- Carries torque from a gear above a bearing to a splined dog below it: 23 N mm running at 156 rpm, 72 at a stall.
- Datum: the bearing's upper face, z = 0. The greased acetal bearing ends at z = -14.6. Its bore is 3.65 mm for the first 2.8 mm, then widens to 3.86 at the bottom.
- Gear: nylon, bore 2.42 mm and 2.9 mm long. It must come to rest 0.1 mm above the bearing.
- Dog: nylon, with a blind bore of 2.42 mm, 4.7 mm deep. It must come to rest 0.15 mm below the bearing.
- Above z = 3.6 a wheel passes 2.2 mm from the axis.
- Both pieces are pressed on and may never turn on the shaft.
- 100,000 a year, handled loose by the assemblers.

Two nylon pieces have to stop at exact heights, so the shaft needs a shoulder at each end. Turning those from bar wastes metal and time at 100,000 a year. I head it cold from 3.5 mm wire: each end is extruded down to 2.5 mm and knurled, and the middle stays as drawn.

The middle runs in the 3.65 mm bore and is 14.85 mm long. That is the bearing's 14.6 plus the two gaps of 0.1 and 0.15 mm, so neither piece can be pressed tight against it.

Each end is 4.4 mm long. The dog gets nearly its full depth, and the upper end passes the wheel with about 0.9 mm to spare. At a stall the thin end sees 16 x 72 / (π x 2.5³) = 23 MPa, little for steel.

Both ends are alike and chamfered, so an assembler can't put the shaft in upside down. Nickel plating keeps it from rusting.

The model, in build123d:

```python
"""Upright shaft. The bearing's upper face, the brief's z = 0, lies at z = 37.1 here."""

from build123d import *

SEAT_T = 2
SHAFT_D = 3.5
SHAFT_END = (2.5, 4.4)
QUILL_Z = 22.5
WELL_TOP = 34
DOG_TOP = QUILL_Z - 0.15
SPLIT_Z = WELL_TOP + SEAT_T
LOW_MESH = (1.4, 4.1)


def turned(profile, mode=Mode.ADD):
    """A profile of (radius, z) revolved at each location."""
    add(Solid.revolve(Face(Wire.make_polygon([(r, 0, z) for r, z in profile])), 360, Axis.Z), mode=mode)


def shaft_profile():
    r, end, length = SHAFT_D / 2, SHAFT_END[0] / 2, SHAFT_END[1]
    low, high = DOG_TOP, SPLIT_Z + LOW_MESH[0] - 0.2
    return [(0, low - length), (end - 0.3, low - length), (end, low - length + 0.5), (end, low), (r, low),
            (r, high), (end, high), (end, high + length - 0.5), (end - 0.3, high + length), (0, high + length)]


with BuildPart() as shaft:
    turned(shaft_profile())

result = shaft.part
```
